The rear edge of the robot's front floor, a 3 mm plastic sheet, has nothing under it. It needs a support from side to side. Use the floor's underside and the robot's centreline as datums. The floor reaches 245 mm either way and stops 3 mm in front of a row of 19.05 mm square uprights with flush front faces. The two with their middles at 250.5 mm, one on each side, can take an M4 bolt each. Other bolt heads on the uprights leave free the space from 4 mm above the underside to 42 mm below it. Somebody may lean on the edge with 50 N. One a year, for indoor use.

The support spans 501 mm between its two fixings, so its bending strength decides the section. A 15.875 mm square 6063 tube with 1.5 mm walls has 378 mm³. With 50 N in the middle, 6.3 N m gives 17 MPa and a sag of 0.6 mm.

Its top lies level with the floor's underside. Bolted against the uprights' fronts, it reaches 15.9 mm forward, so the floor's edge rests on it for 12.9 mm. It also passes between the other bolt heads with room to spare.

One M4 bolt at each end goes through a 4.5 mm hole and the upright behind. Without these two holes the tube can't be bolted on, so each passes through its front and rear walls, 250.5 mm either side of the middle and 7.9 mm below its top. The tube is sawn square at 520 mm, which brings its ends flush with the outer sides of those two uprights. The middle has no holes, so the section is whole where the moment is greatest.

CAD program (FreeCAD, mm):

```python
"""Floor bearer. The origin is the tube's middle, on the robot's centreline and 7.9 mm below the floor's underside; x runs along the tube, y to the rear and z up."""

import FreeCAD as App
import Part
from FreeCAD import Vector

T15 = 15.875
T20 = 19.05
WALL = 1.5  # tube wall
TOWER_X, TOWER_GAP = 235, 12
TUBE_X, TOWER_HALF = (TOWER_GAP + T20) / 2, TOWER_GAP / 2 + T20

w, h, length = T15, T15, 2 * (TOWER_X + TOWER_HALF)

# For the M4 bolts, from the front through the tube and the upright behind
holes = [
    Part.makeCylinder(4.5 / 2, T15 + T20, Vector(s * (TOWER_X + TUBE_X), -T15 / 2, 0), Vector(0, 1, 0))
    for s in (-1, 1)
]

outer = Part.makeBox(length, w, h, Vector(-length / 2, -w / 2, -h / 2))
inner = Part.makeBox(length, w - 2 * WALL, h - 2 * WALL, Vector(-length / 2, WALL - w / 2, WALL - h / 2))
part = outer.cut(inner).cut(holes)

result = part
Part.show(result)
```
